Two of this piece, stacked and glued, make the 18 mm base of a carton die, 300 pieces a year, and grip steel rules 1.07 mm thick through all 18 mm. From the centre, one half of the cutting rule's line has corners at (40, −110), (50.4, −50.9), (50.4, −10.9), (110.4, −10.9), (89.9, 45.5), (49.9, 45.5), (69.9, 80.1) and (40.2, 106.9) mm, bent to 1.5 mm radius, and the other half mirrors it about x = 0; creasing rules 96 mm long lie at y = −10.9 and 45.5 and 52 mm ones at x = ±50, and every straight run is notched 10 mm wide at its middle. Each corner takes a guard 3.5 mm thick with 24 mm legs, hooked 9 mm in from the edge, and our cutter makes a 1 mm slot only 5 mm deep from one face.

The slot depth settles the thickness. Cut from both faces, a 9 mm leaf needs 4.5 mm from each, within the cutter's 5 mm, and two leaves make the 18 mm.

Plywood holds rule well and stays flat. The outline is laser cut and the slots are routed. They are 1 mm wide for 1.07 mm rule, so the rule is a tight push fit.

Slots that ran all round would drop the middle out of the board. They stop at each notch in the rule and leave a bridge about 9 mm wide, which the notch straddles.

The leaf is 260 × 280 mm, about 20 mm beyond the carton at the sides and 30 mm at the ends. Its corners are cut back for the guards with 0.2 mm all round for glue, including a slot for each hook. Because every slot goes right through, both leaves are the same piece.

The model, in CadQuery:

```python
"""Die board."""

from math import cos, radians, sin, tan
import cadquery as cq

BOARD = (260, 280, 18)
RULE_SLOT, RULE_R, NOTCH = 1, 1.5, 10  # the slots grip through the whole board; a bridge stays under each notch
LEAF = BOARD[2] / 2  # the board is glued from two like leaves, as a 1 mm slot can't be cut 18 deep
CREASE_SHORT = 4
GUARD_LEG, GUARD_T, GUARD_R, HOOK, GLUE_GAP = 24, 3.5, 8, 9, 0.2
LONG, MIDDLE, SHORT, FRONT_RULE_Y = 80, 60, 40, -110
HALF_BLANK = [(MIDDLE, 80), (SHORT, 90), (MIDDLE, 0), (MIDDLE, 110), (SHORT, 180), (SHORT, 60), (SHORT, 138)]
CROSS_CREASE, SIDE_CREASE = 100, 56


def step(x, y, heading, along):
    """The point so far along a heading from x, y."""
    return x + along * cos(radians(heading)), y + along * sin(radians(heading))


def die_layout():
    """On the board: the corners of the blank, and its creases as (x, y, heading, length)."""
    nodes = [(LONG / 2, FRONT_RULE_Y)]
    for length, heading in HALF_BLANK:
        nodes.append(step(*nodes[-1], heading, length))
    front, back = nodes[2][1], nodes[5][1]
    creases = [(0, front, 0, CROSS_CREASE), (0, back, 0, CROSS_CREASE)]
    creases += [(sx * CROSS_CREASE / 2, (front + back) / 2, 90, SIDE_CREASE) for sx in (1, -1)]
    return nodes + [(-x, y) for x, y in nodes[::-1]], creases


BLANK, CREASES = die_layout()
CORNERS = ((-1, -1), (1, -1), (1, 1), (-1, 1))


def guard_seat(gap):
    """The seat of a band round a corner of the board, with a hook at each end; it leaves a gap for glue."""
    end, hook, wall = GUARD_LEG + gap, GUARD_LEG - GUARD_T - gap, GUARD_T + gap
    tip = HOOK + gap
    return (
        cq.Workplane("XY")
        .polyline([(0, 0), (end, 0), (end, tip), (hook, tip), (hook, wall), (wall, wall),
                   (wall, hook), (tip, hook), (tip, end), (0, end)])
        .close()
        .extrude(LEAF)
        .edges(cq.selectors.NearestToPointSelector((wall, wall, LEAF / 2)))
        .fillet(GUARD_R - wall)
    )


def rule_slot(before, corner, after):
    """From the bridge before a corner of the blank, round the corner, to the next bridge."""
    start, end = [(corner + far) * 0.5 + (corner - far).normalized() * (NOTCH / 2) for far in (before, after)]
    to_start, to_end = (start - corner).normalized(), (end - corner).normalized()
    setback = RULE_R / tan(to_start.getAngle(to_end) / 2)
    bend_start, bend_end = corner + to_start * setback, corner + to_end * setback
    return (
        cq.Workplane("XY")
        .moveTo(start.x, start.y)
        .lineTo(bend_start.x, bend_start.y)
        .tangentArcPoint((bend_end.x, bend_end.y), relative=False)
        .lineTo(end.x, end.y)
        .offset2D(RULE_SLOT / 2)
        .extrude(LEAF)
    )


def crease_slots(x, y, heading, length):
    """Both halves of a crease, with a bridge between them."""
    inner, outer = NOTCH / 2, (length - CREASE_SHORT) / 2
    return (
        cq.Workplane("XY")
        .pushPoints([step(x, y, heading, s * (inner + outer) / 2) for s in (-1, 1)])
        .slot2D(outer - inner + RULE_SLOT, RULE_SLOT, heading)
        .extrude(LEAF)
    )


leaf = cq.Workplane("XY").box(BOARD[0], BOARD[1], LEAF, centered=(True, True, False))

seat = guard_seat(GLUE_GAP)
for k, (sx, sy) in enumerate(CORNERS):
    leaf = leaf.cut(seat.rotate((0, 0, 0), (0, 0, 1), 90 * k).translate((sx * BOARD[0] / 2, sy * BOARD[1] / 2, 0)))

corners = [cq.Vector(x, y, 0) for x, y in BLANK]
for k, corner in enumerate(corners):
    leaf = leaf.cut(rule_slot(corners[k - 1], corner, corners[(k + 1) % len(corners)]))

for crease in CREASES:
    leaf = leaf.cut(crease_slots(*crease))

result = leaf
```
